An operator sets the depth of the layer that leaves a food hopper on a shaken tray with this gate, by hand and without tools, anywhere from 3 to 83 mm above the tray's floor. It lies on the outside of the hopper's upright front wall, which ends 83 mm above the floor and has two M6 studs with wing nuts, 120 mm apart and 197.5 mm up; below the wall the opening is bounded by sloping skirts, 200 mm apart at 3 mm up and 276 mm apart at 83 mm, and a rim overhangs by 45 mm, its lip ending 315 mm above the floor. Coarse salt presses on the closed gate with an estimated 22 N, the gate is washed with the hopper, and one a machine makes 200 a year.

The gate has to slide 80 mm, stay where it is clamped and close the opening almost fully. It is one piece of 1.2 mm stainless 304, laser-cut, with its top edge bent out 20 mm as a grip.

Two upright slots, 86 x 6.4 mm, run on the M6 studs. Their length gives exactly the 80 mm of travel, so their ends are the stops. The wing nuts set the gate's height of 215 mm. With the gate down, the grip's underside is 215 - 1.2 - 194.5 = 19.3 mm above the studs' axes, and the wings of an M6 wing nut reach 15 to 16.5 mm, so they clear it by about 3 mm. On a gate 210 mm high they would strike the grip by up to 2 mm, so the nuts couldn't be turned freely and might not clamp the closed gate. Fully raised, the grip is still 17 mm below the rim's lip.

The lower corners are cut to the slope of the skirts, with 1 mm of play at each side when the gate is down. The price is that these gaps widen as it rises, to 20 mm a side at half height, so some product also passes there.

With the gate down, the salt pushes about 152 mm below the studs. Across the slots that bends the sheet with 22 x 152 / (261 x 1.2² / 6) = 53 MPa.

CAD program (build123d, mm):

```python
"""Hopper gate. Its lower corners are cut to the slope of the hopper's skirts.
Its origin is the middle of its lower edge, on the face toward the hopper. TRAY_FLOOR, HOPPER_BOTTOM, GATE_STUD_Z and GATE_Z are heights above the floor
that the machine stands on; GATE_Z is that of the lower edge at half travel."""

from itertools import pairwise
from math import atan2, degrees, radians, sin, tan
from build123d import *

SHEET_T = 1.2
TRAY_FLOOR = 482.5
HOPPER_BOTTOM = TRAY_FLOOR + 3
OUTLET_HALF = 100
MOUTH_HALF = 138
GATE_H, GATE_STUDS, GATE_STUD_Z, GATE_TRAVEL, GATE_PLAY = 215, 120, 680, 40, 1  # GATE_H keeps the grip clear of the wing nuts when the gate is down
GATE_Z = HOPPER_BOTTOM + GATE_TRAVEL
GATE_GRIP, GATE_SLOT = 20, 6.4


def left_of(way):
    return Vector(-way.Y, way.X).normalized()


def contour(points):
    """A face through corners (x, y) or (x, y, radius)."""
    corners, edges = [], []
    for k, point in enumerate(points):
        a, b, c = (Vector(*tuple(p)[:2]) for p in (points[k - 1], point, points[(k + 1) % len(points)]))
        radius = (*point, 0)[2]
        u, v = (a - b).normalized(), (c - b).normalized()
        half = radians(u.get_angle(v)) / 2
        corners.append([b + u * (radius / tan(half)), b + (u + v).normalized() * (radius / sin(half) - radius), b + v * (radius / tan(half))] if radius else [b])
    for before, here in pairwise(corners[-1:] + corners):
        edges.append(Edge.make_line(before[-1], here[0]))
        if len(here) == 3:
            edges.append(Edge.make_three_point_arc(*here))
    return Face(Wire(edges))


def folded(path, t, spans, view, radius=None):
    """Sheet that lies to the left of a path in the view, bent at each corner. spans: its half width, or for each leg the (from, to) across it at both ends."""
    radius = radius or t
    points = [Vector(*p) for p in path]
    ways = [(b - a).normalized() for a, b in pairwise(points)]
    spans = spans if isinstance(spans, list) else [((-spans, spans),) * 2] * len(ways)
    turns = [0, *(atan2(u.cross(v).Z, u.dot(v)) for u, v in pairwise(ways)), 0]
    radii = [radius + t if turn > 0 else -radius for turn in turns]
    setbacks = [r * tan(turn / 2) for r, turn in zip(radii, turns)]

    def edge(leg, run):
        share = run / (points[leg + 1] - points[leg]).length
        return [points[leg] + ways[leg] * run + Vector(0, 0, a + (b - a) * share) for a, b in zip(*spans[leg])]

    with BuildPart() as sheet:
        for k, way in enumerate(ways):
            start, end = edge(k, setbacks[k]), edge(k, (points[k + 1] - points[k]).length - setbacks[k + 1])
            extrude(Face(Wire.make_polygon(start + end[::-1])), t, dir=left_of(way))
            if turns[k + 1]:
                onward = edge(k + 1, setbacks[k + 1])
                low, high = (Vector(end[0].X, end[0].Y, z) for z in (max(end[0].Z, onward[0].Z), min(end[1].Z, onward[1].Z)))
                section = Face(Wire.make_polygon([low, high, high + left_of(way) * t, low + left_of(way) * t]))
                add(Solid.revolve(section, abs(degrees(turns[k + 1])), Axis(low + left_of(way) * radii[k + 1], (0, 0, turns[k + 1]))))
    return sheet.part.transform_shape(view.reverse_transform)


def pair(pitch, across=False):
    return [(0, s * pitch / 2) if across else (s * pitch / 2, 0) for s in (-1, 1)]


wide, narrow = MOUTH_HALF - GATE_PLAY, OUTLET_HALF - GATE_PLAY
with BuildPart() as gate:
    add(folded([(0, 0), (0, GATE_H), (-GATE_GRIP, GATE_H)], SHEET_T, wide, Plane.XZ))
    with BuildSketch(Plane.YZ):
        add(contour([(narrow, 0), (wide, 0), (wide, 2 * GATE_TRAVEL)]))
        mirror(about=Plane.YZ)
        with Locations((0, GATE_STUD_Z - GATE_Z)), Locations(*pair(GATE_STUDS)):
            SlotOverall(2 * GATE_TRAVEL + 6, GATE_SLOT, rotation=90)
    extrude(amount=-SHEET_T, mode=Mode.SUBTRACT)

result = gate.part
```
